This shaft takes torque from a bevel wheel and drives the final gear of a conveyor drive. Positions are along it from its middle.

- Taper roller bearings with 15 mm bores have their inner faces at ±33.5 mm; their inner rings are 11 mm wide.
- The driven gear has 64 teeth, normal module 1.5, 12° right-hand helix, 20° pressure angle and shift −0.4. Its teeth run from −19 to 5 mm, at centres of 59.8 mm. The ratio is 4.57.
- The bevel wheel, bore 18 mm, is pressed on from 7.5 to 25 mm, with a key 6 × 6 × 14 mm sunk 3.5 mm. A spacer of 15.1 mm bore follows it.
- The shaft goes in from the negative side through 35 mm bores and is pressed through the bevel wheel inside.
- End caps leave room to ±50 mm.
- Peak torque 44 Nm, 176 rpm, in oil. 5,000 a year.

The ratio asks for a 14-tooth pinion, whose root is only 18.9 mm across. As a separate gear on a 15 mm shaft it would have less than 2 mm of wall, before any keyway. So I cut the teeth into the shaft itself, turned from 16MnCr5 bar, hobbed and case-hardened.

The +0.4 shift that the mating gear calls for also keeps so few teeth from being undercut. They run from −21 to 7.5 mm and overlap the gear at both ends. Their ends form the shoulder for the bevel wheel.

The mesh pushes with about 4,350 N. Between the bearings that bends the root section to some 120 MPa. At the keyway, 44 Nm on a core of 14.5 mm gives 73 MPa in torsion.

From the teeth to the positive end every step is smaller, 18.04 then 15.01 mm, so the shaft passes through the bevel wheel. The wheel seat and both journals are ground.

CAD program (FreeCAD, mm):

```python
"""Countershaft. Its own z runs along it from its middle, positive toward the bevel wheel."""

import math
import FreeCAD as App
import Part
from FreeCAD import Vector

PRESSURE_ANGLE = 20
FINAL_MODULE, FINAL_TEETH, FINAL_HELIX, FINAL_BACKLASH, FINAL_SHIFT = 1.5, (14, 64), 12, 0.06, 0.4
PRESS = 0.04
BEARING_FIT = 0.01
LEAD_IN = 0.5
COUNTER_BEARING = (15, 35, 11.75, 11, 10)  # 30202
BEVEL_KEY = (6, 6, 14, 3.5, 2.8)
COUNTER_TEETH_Y, COUNTER_NECK, BEVEL_SEAT, COUNTER_BEARING_Y, COUNTER_END_Y = (-21, 7.5), 18.5, 18, 33.5, 45
BEVEL_HUB_Y = 25


def tan(degrees):
    return math.tan(math.radians(degrees))


def polar(radius, degrees):
    return Vector(radius * math.cos(math.radians(degrees)), radius * math.sin(math.radians(degrees)), 0)


def turned(points):
    """The body of revolution about z of a half section given as radius and height."""
    corners = [Vector(r, 0, z) for r, z in points]
    section = Part.Face(Part.makePolygon(corners + corners[:1]))
    return section.revolve(Vector(0, 0, 0), Vector(0, 0, 1), 360)


def spline(points):
    curve = Part.BSplineCurve()
    curve.interpolate(points)
    return curve.toShape()


class Helical:
    """An involute helical gear whose teeth run over `span` along its own z; at the span's start a tooth stands on +x.

    The flanks are hobbed and hardened but not ground, for want of a gear grinder"""

    def __init__(self, module, teeth, helix, shift, backlash, span):
        self.module, self.teeth, self.helix, self.shift, self.backlash, self.span = module, teeth, helix, shift, backlash, span
        self.pitch_r = module * teeth / 2 / math.cos(math.radians(helix))
        self.tip_r, self.root_r = self.pitch_r + module * (1 + shift), self.pitch_r - module * (1.25 - shift)

    def half_tooth(self, radius):
        pressure = math.atan(tan(PRESSURE_ANGLE) / math.cos(math.radians(self.helix)))
        here = math.acos(min(1, self.pitch_r * math.cos(pressure) / radius))
        at_pitch = (math.pi / 2 + 2 * self.shift * tan(PRESSURE_ANGLE) - self.backlash / self.module) / self.teeth
        return math.degrees(at_pitch + math.tan(pressure) - pressure - math.tan(here) + here)

    def solid(self):
        radii = [self.root_r + (self.tip_r - self.root_r) * k / 6 for k in range(7)]
        step, edges = 360 / self.teeth, []
        for k in range(self.teeth):
            falling = [polar(r, k * step + self.half_tooth(r)) for r in radii]
            rising = [polar(r, (k + 1) * step - self.half_tooth(r)) for r in radii]  # of the next tooth
            tip_start = polar(self.tip_r, k * step - self.half_tooth(self.tip_r))
            edges += [Part.Arc(tip_start, polar(self.tip_r, k * step), falling[-1]).toShape(), spline(falling[::-1]),
                      Part.LineSegment(falling[0], rising[0]).toShape(), spline(rising)]
        start, end = self.span
        # The helix starts on the middle of the first tooth's tip
        lead = 2 * math.pi * self.pitch_r / tan(abs(self.helix))
        path = Part.Wire(Part.makeHelix(lead, end - start, self.tip_r, 0, self.helix < 0))
        return path.makePipeShell([Part.Wire(edges)], True, True).translated(Vector(0, 0, start))


FINAL_PINION = Helical(FINAL_MODULE, FINAL_TEETH[0], -FINAL_HELIX, FINAL_SHIFT, FINAL_BACKLASH, COUNTER_TEETH_Y)


def key_seat(key, shaft_d, at):
    """The cutter's way through a shaft's keyway, on its +x side."""
    floor, half = shaft_d / 2 - key[3], key[0] / 2
    low, high = at - key[2] / 2, at + key[2] / 2
    a, b = Vector(floor, -half, low + half), Vector(floor, -half, high - half)
    c, d = Vector(floor, half, high - half), Vector(floor, half, low + half)
    slot = Part.Wire([Part.LineSegment(a, b).toShape(), Part.Arc(b, Vector(floor, 0, high), c).toShape(),
                      Part.LineSegment(c, d).toShape(), Part.Arc(d, Vector(floor, 0, low), a).toShape()])
    return Part.Face(slot).extrude(Vector(key[1], 0, 0))


def countershaft_outline():
    journal, seat, neck = (COUNTER_BEARING[0] + BEARING_FIT) / 2, (BEVEL_SEAT + PRESS) / 2, COUNTER_NECK / 2
    (start, end), hub = COUNTER_TEETH_Y, BEVEL_HUB_Y - 0.2
    return [(journal - LEAD_IN, -COUNTER_END_Y), (journal, LEAD_IN - COUNTER_END_Y), (journal, -COUNTER_BEARING_Y), (neck, -COUNTER_BEARING_Y), (neck, start),
            (seat, end), (seat, hub - 0.3), (seat - 0.3, hub), (journal, hub), (journal, COUNTER_END_Y - LEAD_IN), (journal - LEAD_IN, COUNTER_END_Y)]


BEVEL_KEY_Y = (COUNTER_TEETH_Y[1] + BEVEL_HUB_Y) / 2

shaft = turned([(0, -COUNTER_END_Y), *countershaft_outline(), (0, COUNTER_END_Y)])
shaft = shaft.fuse(FINAL_PINION.solid())
shaft = shaft.cut(key_seat(BEVEL_KEY, BEVEL_SEAT, BEVEL_KEY_Y))

result = shaft
Part.show(result)
```
